I need the part that holds the cabinet of a shop robot above its chassis, one near each corner, at ±164 mm across and ±179 mm along from the middle. Take the top of the chassis plate as zero. The plate is 10 mm thick and has a countersunk hole for an M6 screw under each position. The cabinet's floor rests at 209 mm; floor and frame together are 6 mm thick there, with a 6.6 mm hole. A plastic lid at 180 mm drops over the part from above through a 22 mm hole.

The worst load on one is 300 N down, with the arm stretched forward while the robot brakes, and 40 N sideways, when someone shoves the cabinet. Indoors, dry. We build 300 robots a year, so 1,200 of these.

This is a strut between two parallel plates, so its length matters more than its strength. I turn it from 20 mm 6061-T6 bar, 209 mm long, with both ends faced so the four hold the floor level.

At 20 mm it passes the 22 mm lid hole with 1 mm all round. The load hardly counts: 300 N on 314 mm² is 1 MPa. With both ends held, 40 N sideways bends it with 40 × 209 / 2 = 4.2 N m, or under 6 MPa. The diameter earns its place as a broad face round each screw, which keeps the post square.

Each end has an M6 thread 18 mm deep. A 20 mm screw reaches 10 mm in through the chassis and 14 mm in through floor and frame, so the same screw length serves both ends and neither bottoms. The two ends are alike, so it can't go in upside down. The rims have 0.5 mm chamfers.

The part in FreeCAD (millimetres):

```python
"""Post."""

import math
import FreeCAD as App
import Part
from FreeCAD import Vector

PITCH = {2.5: 0.45, 3: 0.5, 4: 0.7, 5: 0.8, 6: 1, 8: 1.25, 10: 1.5, 12: 1.75}
LEAD_IN = 0.5
CHASSIS_Z = 66
CHASSIS_T = 10
POST_D = 20
POST_THREAD = 18
FLOOR_Z = 285
CHASSIS_TOP = CHASSIS_Z + CHASSIS_T
FLIP = App.Placement(Vector(0, 0, 0), App.Rotation(Vector(1, 0, 0), 180))


def drill_point(d):
    return d / 2 / math.tan(math.radians(59))


def tapped(m, depth):
    """A blind thread below z = 0, with the tap drill's hole and point under it."""
    core, floor = round(20 * (m - PITCH[m]) + 0.1) / 20, depth + round(1.5 * PITCH[m] + 0.1, 1)
    tip = drill_point(core)
    thread = Part.makeCylinder(m / 2, depth, Vector(0, 0, -depth))
    drill = Part.makeCylinder(core / 2, floor - depth, Vector(0, 0, -floor))
    point = Part.makeCone(0, core / 2, tip, Vector(0, 0, -floor - tip))
    return thread.multiFuse([drill, point]).removeSplitter()


def post_blank():
    blank = Part.makeCylinder(POST_D / 2, FLOOR_Z - CHASSIS_TOP)
    rims = [e for e in blank.Edges if isinstance(e.Curve, Part.Circle)]
    return blank.makeChamfer(LEAD_IN, rims)


thread = tapped(6, POST_THREAD)
post = post_blank()
post = post.cut(thread.transformed(FLIP.toMatrix()))
post = post.cut(thread.translated(Vector(0, 0, FLOOR_Z - CHASSIS_TOP)))

result = post
Part.show(result)
```
